- Joins a sheet-steel oven door to one of its two hinge pins. The door lifts off upward.
- Datum: the pin's upright axis, door shut. The door's flat front lies 5.5 mm behind it. The door's edge begins 24 mm to the right and is rounded over its first 4.5 mm.
- The pin is 6 mm in diameter and rises 9 mm above a 12 mm bronze washer. The arm rests on this washer, which must carry the weight, not the pin's end.
- Vacuum draws the door's glass onto the chamber; the hinge needs about 0.2 mm of play so as not to resist.
- The cabinet's front corner lies 33 mm to the left of the axis and 53 mm behind it. The open door stops there, at about 230°, and its enamelled sheet must not be struck.
- Load: the door's weight, up to 60 N, perhaps all on one arm.
- Required: 800 a year.

A straight piece of 13 mm square bar lies flat on the door's front and reaches past its edge to the pin. No bend or bracket is needed. Where the door's flat begins, the weight bends it with 60 × 28.5 / (13³ / 6) = 4.7 MPa.

The bar is 76 mm long, 65 mm of it on the door's side of the pin. The cabinet's corner is 62 mm from the pin, so the wide-open door stops on the arm's solid steel. With an arm 4 mm shorter the corner would meet the door's sheet.

The pin's seat is blind, which keeps dirt out from above. It is 10 mm deep for 9 mm of pin, so the arm sits on the washer. It is reamed to 6.2 mm for the play. The seat lies 1 mm off the bar's middle and keeps 2.4 mm of steel behind the pin.

Mild steel welds well to the door. The bar is sawn and reamed; its long edges are eased to 1 mm. It is enamelled with the door, the seat masked.

The model, in CadQuery:

```python
"""Hinge arm. Square bar with eased edges, and a blind seat for the pin on the z axis."""

from math import radians, tan
import cadquery as cq

REAM_STOCK, REAM_RUN_OUT, LEAD_IN = 0.2, 0.6, 0.3
SHEET = 1.5  # bent at a radius of one thickness
RIM = 25  # the chamber's rim stands so far proud of the cabinet
MESH_T = 1
GASKET_T = 2
BEAD_H = 0.5
LIP_TIP = (6, 3)
LIP_PRESS = 1
FLOAT = 1.5
GLASS_T = 12
CARRIER_T = 1
CUSHION_T = 1
CARRIER_Z = MESH_T + FLOAT  # depths from the inside of the pan
GLASS_Z = CARRIER_Z + CARRIER_T + CUSHION_T
GASKET_Z = GLASS_Z + GLASS_T
DOOR_Y = -(RIM + GASKET_Z + GASKET_T + BEAD_H + LIP_TIP[1] - LIP_PRESS + SHEET)
SHIM_T, PIN_OUT = 2, 51  # the shims bring the glass to the middle of its float
HINGE_Y = -(SHIM_T + PIN_OUT)
PIN_EYE = 6.2
ARM, ARM_L, ARM_TAIL, ARM_SEAT, ARM_R = 13, 76, 11, 10, 1


def reamed_hole(d, depth, mouth, point=140):
    """A hole of narrowing steps that ends in the drill's point."""
    r, drill_r = d / 2, (d - REAM_STOCK) / 2
    end = depth + REAM_RUN_OUT
    return (
        cq.Workplane("XZ", origin=mouth)
        .polyline([
            (0, 0),
            (r + LEAD_IN, 0),
            (r, LEAD_IN),
            (r, depth),
            (drill_r, depth),
            (drill_r, end),
            (0, end + drill_r / tan(radians(point / 2))),
        ])
        .close()
        .revolve(360, (0, 0), (0, 1))
    )


result = (
    cq.Workplane("XY")
    .box(ARM_L, ARM, ARM)
    .edges("|X")
    .fillet(ARM_R)
    .translate((ARM_L / 2 - ARM_TAIL, DOOR_Y - ARM / 2 - HINGE_Y, 0))
    .cut(reamed_hole(PIN_EYE, ARM_SEAT, (0, 0, -ARM / 2)))
)
```
